Design the moving seal of a valve for hydrofluoric and other acids at 5.9 bar and up to 65 °C. Heights are from the seat. The seat is a flat ring, 32 to 38 mm in diameter. The valve body surrounds it with a 70.6 mm bore; at 32 mm that opens into a counterbore 77 mm across and 4 mm deep, where your part is held. A ring presses on it there from above with 3,400 N, and its lip reaches down into the 70.6 mm circle to 32.7 mm. Inside 62 mm the lip sweeps up, to 35.2 mm at its 47.4 mm bore.

A stem with an M10 stud drives the closure. The stud reaches 15 mm down from a backing disc, 46 mm across, that rests at 26 mm when shut. The disc's underside is flat to 23.7 mm across, then curves up on a 35.1 mm radius to 31.4 mm at its edge. The stem pushes with 1,870 N and lifts 8 mm, or 9 mm once the body has bedded down, 100,000 times. Nothing may pass to the dry side above, and the liquid must meet no metal. 600 a year.

Plug, web and rim are one piece, so there is no joint between them to leak. Modified PTFE stands all the acids and flexes longer than the plain grade. It does not flow like a melt, so the piece is turned from a sintered billet. The dry side is cut in the solid; the thin web then lies on a formed nest while the wetted side is cut.

The plug is 41 mm across and covers the 38 mm seat. Its neck narrows to 24 mm round a blind M10 thread, so no metal is wetted.

The web is about 0.6 mm thick and curves down 6.6 mm to the plug when shut. When open, the plug stands only 1.4 mm above the web's level at the rim, or 2.4 mm once the body has bedded down. I estimate 4 to 5 % bending strain, so 100,000 cycles must be proved by test. Bare, the web would not hold 5.9 bar: 0.59 MPa × 35 mm / 0.6 mm is 34 MPa, about what breaks PTFE. Shut, the disc backs its inner half and the ring only what lies beyond 62 mm; open, the ring backs its outer half. The strip left bare, 8 mm wide when shut and about 12 mm when open, bulges to a radius of some 10 mm: 0.59 MPa × 10 mm / 0.6 mm is 10 MPa, about where PTFE yields at room temperature. It is softer at 65 °C, so the test must be run at 5.9 bar and 65 °C.

The rim bears on a land only 1.5 mm wide: 3,400 N on 340 mm² gives 10 MPa. It is 0.1 mm larger than the counterbore, a light press.

The model, in CadQuery:

```python
"""Diaphragm."""

import math
import cadquery as cq

SEAT_Z = 69
RIM_Z = 101
EDGE = 0.5
M10 = (10, 1.5)
BOWL_D = 70.6
RIM_D = 77
RIM_T = 4
PLUG_D, PLUG_NECK, PLUG_H, PLUG_HEAD, PLUG_CONE = 41, 24, 26, 6, 15
RIM_LAND, RIM_RELIEF, RIM_LEAD, RIM_GRIP = 1.5, 0.3, 1, 0.1  # the whole clamp bears on a land at the bowl's edge
WEB_T = 0.6
WEB_ROOT = 0.8
WEB_R = 35
WEB_RISE = RIM_Z + WEB_T - SEAT_Z - PLUG_H
WEB_CREST = PLUG_NECK / 2 + math.sqrt(WEB_R ** 2 - (WEB_R - WEB_RISE) ** 2)
DISC_T = 8
STEM_STUD = 23
PLUG_TAP = STEM_STUD - DISC_T + 2.5


def tap_drill(thread):
    return round(thread[0] - thread[1], 1)


def drill_depth(thread, tapped):
    return tapped + 2.5 * thread[1]


def tapped_hole(thread, depth, top):
    """A blind thread with its tap drill's run-on, down from the height top."""
    thread_bore = cq.Workplane("XY", origin=(0, 0, top)).circle(thread[0] / 2).extrude(-depth)
    drill = cq.Workplane("XY", origin=(0, 0, top)).circle(tap_drill(thread) / 2).extrude(-drill_depth(thread, depth))
    return thread_bore.union(drill)


rim, neck, span, edge = RIM_Z - SEAT_Z, PLUG_NECK / 2, BOWL_D / 2, (RIM_D + RIM_GRIP) / 2
root = (neck, PLUG_H - WEB_ROOT)

# the web's underside leaves the rim level and falls in one arc to the root
run, drop = WEB_CREST - neck, rim - root[1]
half_chord = math.hypot(run, drop) / 2
web_mid = (WEB_CREST - half_chord, rim - half_chord * math.tan(math.atan2(drop, run) / 2))

outline = (
    cq.Workplane("XY")
    .polyline([(neck, PLUG_H), (0, PLUG_H), (0, 0), (PLUG_D / 2, 0), (PLUG_D / 2, PLUG_HEAD),
               (neck, PLUG_HEAD + PLUG_CONE), root])
    .threePointArc(web_mid, (WEB_CREST, rim))
    .lineTo(span + RIM_LAND, rim)
    .lineTo(edge - RIM_RELIEF, rim + RIM_RELIEF)
    .lineTo(edge, rim + RIM_LEAD)
    .lineTo(edge, rim + RIM_T)
    .lineTo(span, rim + RIM_T)
    .lineTo(span, rim + WEB_T)
    .lineTo(WEB_CREST, rim + WEB_T)
    .tangentArcPoint((neck, PLUG_H), relative=False)
    .wire()
    .val()
)

section = cq.Sketch().face(outline)
for corner, radius in ((root, 2), ((span, rim + WEB_T), 1)):
    section = section.vertices(cq.selectors.NearestToPointSelector((*corner, 0))).fillet(radius).reset()

diaphragm = (
    cq.Workplane("XZ")
    .placeSketch(section)
    .revolve(360, (0, 0, 0), (0, 1, 0))
    .faces("<Z")
    .edges()
    .chamfer(EDGE)
    .cut(tapped_hole(M10, PLUG_TAP, PLUG_H))
)

result = diaphragm
```
